Two a year are needed of the block that lets a tether swing in two directions under a drone's wing.

- Upper pin: 25 mm, athwart the aircraft, fixed in two lugs. This axis is the datum. The block turns 90° each way on it.
- The lugs carry thrust races whose faces are 53.2 mm apart. A lined washer, 44 mm outside and 1.5 mm thick, goes between block and race on each side. The lugs reach 34 mm below the axis. Upward their sides flare, to 85 mm fore and aft of the axis at 34 mm above it.
- Lower pin: 25 mm, fore and aft, carrying a release hook that swings 35° each way. The hook's cheeks are 45 mm apart, 69 mm over both, and 48 mm wide. Its shoulders, 110 mm wide, begin 42 mm below its pin.
- Both pins run in lined bushes, 28 mm outside and 20 mm long, two per pin.
- Pull: 41 kN, repeated with every loop. Up to 23.6 kN of it acts sideways on a washer.
- Salt air and rain.

A 41 kN pull through two crossed pins suits a solid block. It is milled from 7075-T7351, as two a year do not pay for a forging die. In salt air a thick block of the stronger temper T6 can crack under lasting tension; T7351 resists that, and gives up some 15% of the strength. The block is anodised, and the bushes are pressed in wet with primer, to keep salt water from between bronze and aluminium.

The block is 50 mm wide, which leaves 0.2 mm of play between washers and races. Fore and aft it measures 44 mm: that gives each washer a full seat and clears the hook's cheeks by 0.5 mm a side.

The bores are 50 mm apart. At 35° the hook's shoulder rises to about 53 mm below the upper axis, some 19 mm clear of the lugs; the edge of a cheek comes nearer, to about 12 mm. That holds while the block hangs down. With the block turned 90°, the hook strikes the lugs' flared sides from about 6° of swing, and at 35° it would cut 37 mm into them. A longer block would clear them, but would tip harder on its bushes. So the lugs' designer is asked to narrow them to 44 mm each side of the axis, up to 37 mm above it. At 35° the edge of a cheek passes their inner faces 47.6 mm from the axis, and then clears them by (47.6 − 44) × sin 35° = 2 mm; the hook's side, 34.5 mm above the axis, stays 2.5 mm below the flare. The block must not be made before that is agreed, nor flown on the lugs as they are. The narrowed lugs must go into the fatigue test below.

The weakest section is beside the upper bore, with two walls of 8 mm: a straight pull gives 41.2 kN / (2 × 8 × 50) = 52 MPa. At 35° the pull tips the block: one upper bush takes up to 56 kN, or 112 MPa, and the metal beside it at least 56 kN / (2 × 8 × 20) = 175 MPa. That must be fatigue-tested. Chamfers of 0.4 mm lead the bushes in.

CAD program (CadQuery, mm):

```python
"""Gimbal cross, of 7075-T7351."""

import cadquery as cq

LEAD_IN = 0.4  # chamfer at both ends of a seat
TETHER_BUSH = 28  # pressed in wet with primer
CROSS, CROSS_PITCH, CROSS_FOOT = (50, 44), 50, 24


def lead_ins(piece, *seats):
    """Chamfers both ends of the piece's bores of these diameters."""
    mouths = piece.edges("%CIRCLE").filter(lambda edge: edge.IsClosed() and round(2 * edge.radius(), 3) in seats)
    return mouths.chamfer(LEAD_IN)


wide, long = CROSS
cross = (
    cq.Workplane("YZ")
    .moveTo(-long / 2, 0)
    .lineTo(-long / 2, -(CROSS_PITCH + CROSS_FOOT))
    .lineTo(long / 2, -(CROSS_PITCH + CROSS_FOOT))
    .lineTo(long / 2, 0)
    .threePointArc((0, long / 2), (-long / 2, 0))
    .close()
    .moveTo(0, 0)
    .circle(TETHER_BUSH / 2)
    .extrude(wide / 2, both=True)
)
cross = cross.cut(
    cq.Workplane("XZ", origin=(0, 0, -CROSS_PITCH))
    .circle(TETHER_BUSH / 2)
    .extrude(long, both=True)
)

result = lead_ins(cross, TETHER_BUSH)
```
